- Joins a robot thumb to the palm: it swings in the palm and carries the thumb's base joint.
- Datum: swing axis is Z; z = 0 is level with the base joint.
- Palm: 3 mm pins on the axis, with supports at z = −9 and z = 16. Ball bearings 3 × 7 × 3 mm. Swing 74°.
- Base joint: axis parallel to X at y = 10.8, bending 85°. The link has a 5 mm thick fin of 6 mm radius, on a 5.6 mm spacer between two flanged bearings, 2 × 5 × 2.3 mm. An M2 screw goes in from +X.
- A torsion spring on the −X side opens that joint. Its 8.5 mm leg hooks into this part.
- 0.5 mm cords, up to 94 N: two for the swing arrive at z = 14.1, 5 mm either side of the axis. One for the base joint arrives in a sheath at z = 5.5.
- Two more sheaths and a sensor lead cross to the outer thumb between z = 8 and 12.
- Make 20 a year.

Two axes at right angles and five cords meet here, so the part is mostly passages. I print it in PA12. The fork is then reamed in line and spot-faced, the bearing seats and the barrel's ends are milled, and the edges are tumbled round for the cords.

A barrel 11 mm across stands between the supports and has a bearing in each end, as far apart as the palm allows. That leaves 2 mm of wall round each bearing, but 1.3 mm under the swing cords' groove, 0.8 mm behind their knots' hole and 0.7 mm above it, and 0.9 mm where the fork's slot reaches the lower seat and where sheaths pass under the upper one. The barrel is 24.8 mm long, with its bearings flush, in a gap of 25 mm: that gives 0.1 mm of end play at each end. At the full 25 mm there would be none, and the thumb could bind or not go in.

The swing cords lie in a groove near the top, with their knots in a hole behind it. The base joint's sheath ends just past the swing axis. The sheath crosses that axis, so swinging the thumb hardly changes its length. The other sheaths cross the axis too, in a tunnel above.

The fork is 5.6 mm wide inside and closed below by a 2.5 mm floor that ties its cheeks. The +X cheek is thicker and sinks most of the screw's head. A small boss on the other side takes the spring's hook.

The part in CadQuery (millimetres):

```python
"""Thumb root. A barrel that swings in the palm's recess, with a fork for the base joint."""

import cadquery as cq

END_PLAY = 0.1  # between each end of the barrel, with its bearing, and the palm's support
PRESS = 0.05
SMALL_BOSS = 4.6
F682 = (2, 5, 2.3, 6.1, 0.6)
B683 = (3, 7, 3)
FLANGE_ROOM = 0.2  # a spot face over its bearing's flange
CORD = 0.5
CORD_HOLE = 1
GROOVE_W = 1.1
CAP_HOLE = 2
KNOT_HOLE = 2.2
BONE_R = 4
WIDE_FORK = 5.6
COIL_GAP = 0.02
COIL_CLEAR = 0.45
HOOK_R = 1
THUMB_WRAP, THUMB_LEGS = 75, (11.5, 8.5)
COILS = {"Thumb spring": (0.5, 3.1, 6 + THUMB_WRAP / 360)}
ROOT_R, ROOT_LOW, ROOT_TOP, ROOT_FRONT, ROOT_REACH, CHEEK_R = 5.5, -9, 16, 6.4, 10.8, 9
ROOT_CORD_R, ROOT_CORD_Z, FIN_R, FIN_CORD_R, TUNNEL_Z = 5, 14.1, 6, 5.5, (8, 12)
PUNCH_HOLE = 2.5
ROOT_STOP = 3.2
FAR = 60


def block(x, y, z):
    """A box between the given limits."""
    return cq.Workplane("XY", origin=(x[0], y[0], z[0])).box(x[1] - x[0], y[1] - y[0], z[1] - z[0], centered=False)


def hole_y(start, end, z, diameter):
    """A round cutter along Y, at x = 0."""
    return cq.Workplane("XZ", origin=(0, start, z)).circle(diameter / 2).extrude(start - end)


def turned(mouth, profile):
    """A cutter turned from (radius, depth) points; the plane's Y axis points into the bore."""
    return cq.Workplane(mouth).polyline(profile).close().revolve(360, (0, 0, 0), (0, 1, 0))


def bearing_seat(mouth, size, relief=0.2, lead_in=0.3):
    """A blind seat whose floor bears on the outer ring only."""
    bore, floor, depth = (size[1] - PRESS) / 2, 0.78 * size[1] / 2, size[2]
    return turned(mouth, [(0, 0), (bore + lead_in, 0), (bore, lead_in), (bore, depth),
                          (floor, depth), (floor, depth + relief), (0, depth + relief)])


def flanged_seat(mouth, depth, size, lead_in=0.3):
    """A through seat; the bearing's flange stops in a spot face, flush with the mouth."""
    bore, spot, shoulder = (size[1] - PRESS) / 2, (size[3] + FLANGE_ROOM) / 2, size[4]
    return turned(mouth, [(0, 0), (spot, 0), (spot, shoulder), (bore + lead_in, shoulder),
                          (bore, shoulder + lead_in), (bore, depth), (0, depth)])


ROOT_SIDE = WIDE_FORK / 2 + F682[2]
wire, radius, turns = COILS["Thumb spring"]
coil_length = (wire + COIL_GAP) * turns
leg_end = ROOT_REACH - THUMB_LEGS[1]
hook = (leg_end + 0.3, -radius)

part = (
    cq.Workplane("YZ", origin=(-ROOT_SIDE, 0, 0))
    .moveTo(0, ROOT_LOW)
    .lineTo(ROOT_REACH, ROOT_LOW)
    .threePointArc((ROOT_REACH + CHEEK_R, 0), (ROOT_REACH, CHEEK_R))
    .lineTo(0, CHEEK_R)
    .close()
    .extrude(ROOT_SIDE + ROOT_FRONT)
    .faces(">X").edges("not <Y").fillet(1.2)
)
part = part.union(cq.Workplane("XY", origin=(0, 0, ROOT_LOW)).circle(ROOT_R).extrude(ROOT_TOP - ROOT_LOW))
part = part.union(block((-2.3, 2.3), (0, ROOT_R + 0.8), (TUNNEL_Z[1], ROOT_TOP)))  # holds the swing cords' knot
part = part.union(
    cq.Workplane("YZ", origin=(-BONE_R, *hook)).circle(SMALL_BOSS / 2).extrude(BONE_R - ROOT_SIDE - coil_length)
)  # takes the spring's hook

# A blind pocket for the hook of the spring's outer leg; the leg itself passes just over the boss
part = part.cut(block((-ROOT_SIDE - coil_length - 3, -ROOT_SIDE - COIL_CLEAR + 0.3),
                      (leg_end - 0.6, leg_end + HOOK_R + 0.3),
                      (-radius - wire / 2, -radius + 0.75)))

part = part.cut(block((-WIDE_FORK / 2, WIDE_FORK / 2), (ROOT_REACH - FIN_R - 0.4, FAR), (-FIN_R - 0.5, TUNNEL_Z[1])))
part = part.cut(
    cq.Workplane("YZ", origin=(ROOT_SIDE, ROOT_REACH, 0)).circle((F682[3] + FLANGE_ROOM) / 2).extrude(FAR - ROOT_SIDE)
)
for side in (-1, 1):
    mouth = cq.Plane(origin=(side * ROOT_SIDE, ROOT_REACH, 0), xDir=(0, 1, 0), normal=(0, 0, side))
    part = part.cut(flanged_seat(mouth, ROOT_SIDE, F682))

for z, inward in ((ROOT_LOW, 1), (ROOT_TOP, -1)):
    end = z + inward * END_PLAY
    # cuts the barrel's end back from the support
    part = part.cut(cq.Workplane("XY", origin=(0, 0, z)).circle(ROOT_R + 1.5).extrude(inward * END_PLAY))
    mouth = cq.Plane(origin=(0, 0, end), xDir=(1, 0, 0), normal=(0, -inward, 0))
    part = part.cut(bearing_seat(mouth, B683, ROOT_TOP - B683[2] - TUNNEL_Z[1] + 0.5))

# the lower pin is driven out through here once the upper one is drawn, and the base joint's cord and sheath are out of the way
part = part.cut(cq.Workplane("XY", origin=(0, 0, ROOT_LOW)).circle(PUNCH_HOLE / 2).extrude(TUNNEL_Z[0] - ROOT_LOW))

# A cord groove round the swing axis
part = part.cut(
    cq.Workplane("XY", origin=(0, 0, ROOT_CORD_Z - GROOVE_W / 2))
    .circle(ROOT_R + 0.1)
    .circle(ROOT_CORD_R - CORD / 2)
    .extrude(GROOVE_W)
)
part = part.cut(hole_y(ROOT_CORD_R - 0.7, FAR, ROOT_CORD_Z, KNOT_HOLE))

part = part.cut(
    cq.Workplane("XY", origin=(0, 0, 4))
    .polyline([(-2.9, 1.5), (2, 1.5), (7, 0), (7, -7), (-2.9, -7)])
    .close()
    .extrude(TUNNEL_Z[1] - 4)
)  # sheaths cross the swing axis
part = part.cut(block((-2.9, 2.9), (0, ROOT_R + 1), (CHEEK_R - 0.5, TUNNEL_Z[1])))
part = part.cut(hole_y(0, ROOT_STOP, FIN_CORD_R, CAP_HOLE))
part = part.cut(hole_y(0, ROOT_R, FIN_CORD_R, CORD_HOLE))

result = part
```
